Supports a lidar inside a hollow plastic housing on a vehicle's roof.
- Datum: upper face of the steel-backed floor plate inside the housing.
- Housing: a 3 mm ASA wall, its underside 126 mm above datum; the lidar stands on top of it.
- One M6 screw comes up through floor and wall on the axis, into the lidar's base.
- The lidar's cable comes down beside the axis, through a hole that begins 27 mm out.
- Load: lidar and sunshade, about 1.1 kg, shaken on rough paths; also the screw's clamping force, about 2 kN.
- The lidar must stay level and must not sink as the plastic warms.
- 120 a year.

Without a support the screw would pull the plastic top down, and the lidar would tilt in the sun. A plain tube round the screw takes the clamping force straight into the floor plate, and only 3 mm of plastic is left in the joint.

I saw it from 6061-T6 tube, 30 outside and 20 inside, 126 mm long to fill the gap exactly. The ends have to be square, because they level the lidar. Its ring of 393 mm² presses on the wall with 2000 / 393 = 5 MPa, which ASA can bear when warm. A thinner ring would dig in.

At 15 mm radius it leaves 12 mm to the cable's hole. The 20 mm bore lets the long screw pass without touching, as long as the tube stands on the axis. A loose tube can slide 10 - 3 = 7 mm before it meets the screw, and then one edge of the ring presses with about 12 MPa instead of 5, and the lidar can tilt. So I glue the tube to the floor plate before the housing goes on. A plug that fits the bore, with a 6 mm pin for the plate's screw hole, centres it within 1 mm, which keeps the edge to about 6 MPa. A bead of methacrylate adhesive round the outside of its foot holds it, with none under its end, and the plug is drawn out when the bead has set. The tube then also stays in place when the screw is taken out to change the lidar. Nothing needs machining, and bare 6061 stands the damp inside the housing.

The part in CadQuery (millimetres):

```python
"""Lidar post."""

import cadquery as cq

WALL = 3
HEAD_H = 89
PEDESTAL_H = 42
LIDAR_POST = (30, 20)
PANEL_T = 2


def sleeve(outer, inner, length, start=0):
    return cq.Workplane("XY", origin=(0, 0, start)).circle(outer / 2).circle(inner / 2).extrude(length)


# Its foot is centred on the floor plate's screw hole and glued round the outside
result = sleeve(*LIDAR_POST, HEAD_H + PEDESTAL_H - WALL - PANEL_T)
```
